A camera drone stands on two carbon skid tubes, 10 mm in diameter. Each tube needs two soft feet that take the first blow of a landing and keep hard parts off the floor.

- Datum: middle of the skid. A clamp fills the first 20 mm to each side, and the end cap starts at 137 mm.
- The clamp's underside lies 7 mm below the tube's axis and should stay at least 3 mm off a flat floor when the drone is parked.
- Standing load per foot is 7.4 N; a hard landing brings about 75 N.
- It must stay on the tube without tools or glue, and be replaceable.
- Very low mass, as it flies.
- Wet grass and floors, -10 to 45 °C.
- 40,000 a year.

Softness at almost no mass points to foam. EVA is blown and cured in a closed mould round two pins that meet in the middle, so the bore and the outer shape come out finished.

The 9.4 mm bore stretches over the 10 mm tube and holds by its own grip. Chamfers of 0.4 mm at both ends help it start.

An outside diameter of 21 mm puts the tube's axis 10.5 mm above the floor. The clamp is then 3.5 mm clear before the foam is loaded, and 5.5 mm of foam lies under the tube. When parked, the foam may sink by 0.5 mm at most; with a modulus of about 1 MPa it sinks some 0.2 mm under 7.4 N, which leaves 3.3 mm. At 96 mm long the sleeve spreads the load and still fits the 117 mm between clamp and cap.

Five grooves, 3 mm wide and 1.8 mm deep, divide it into six bands and leave 3.7 mm of foam between them and the tube. Their flanks slope 15° so that they leave the mould. How far the foam closes at 75 N has to be tested.

The model, in CadQuery:

```python
"""Skid sleeve. z is the tube's axis; z = 0 is the end toward the clamp, 41 mm from the middle of the skid."""

import math

import cadquery as cq

LEAD_IN = 0.4
SLEEVE_D, SLEEVE_BORE, SLEEVE_L, SLEEVE_BANDS, GROOVE_W, GROOVE_DEPTH = 21, 9.4, 96, 6, 3, 1.8
GROOVE_DRAFT, SLEEVE_ROUND = 15, 1  # moulded flanks and ends

sleeve = (
    cq.Workplane("XY")
    .circle(SLEEVE_D / 2)
    .circle(SLEEVE_BORE / 2)
    .extrude(SLEEVE_L)
    .edges("%CIRCLE")
    .edges(cq.selectors.RadiusNthSelector(0))
    .chamfer(LEAD_IN)
    .edges("%CIRCLE")
    .edges(cq.selectors.RadiusNthSelector(-1))
    .fillet(SLEEVE_ROUND)
)

floor_w = GROOVE_W - 2 * GROOVE_DEPTH * math.tan(math.radians(GROOVE_DRAFT))
groove = (
    cq.Workplane("XZ")
    .polyline([
        (SLEEVE_D / 2, -GROOVE_W / 2),
        (SLEEVE_D / 2, GROOVE_W / 2),
        (SLEEVE_D / 2 - GROOVE_DEPTH, floor_w / 2),
        (SLEEVE_D / 2 - GROOVE_DEPTH, -floor_w / 2),
    ])
    .close()
    .revolve(360, (0, 0, 0), (0, 1, 0))
)
for k in range(1, SLEEVE_BANDS):
    sleeve = sleeve.cut(groove.translate((0, 0, SLEEVE_L * k / SLEEVE_BANDS)))

result = sleeve
```
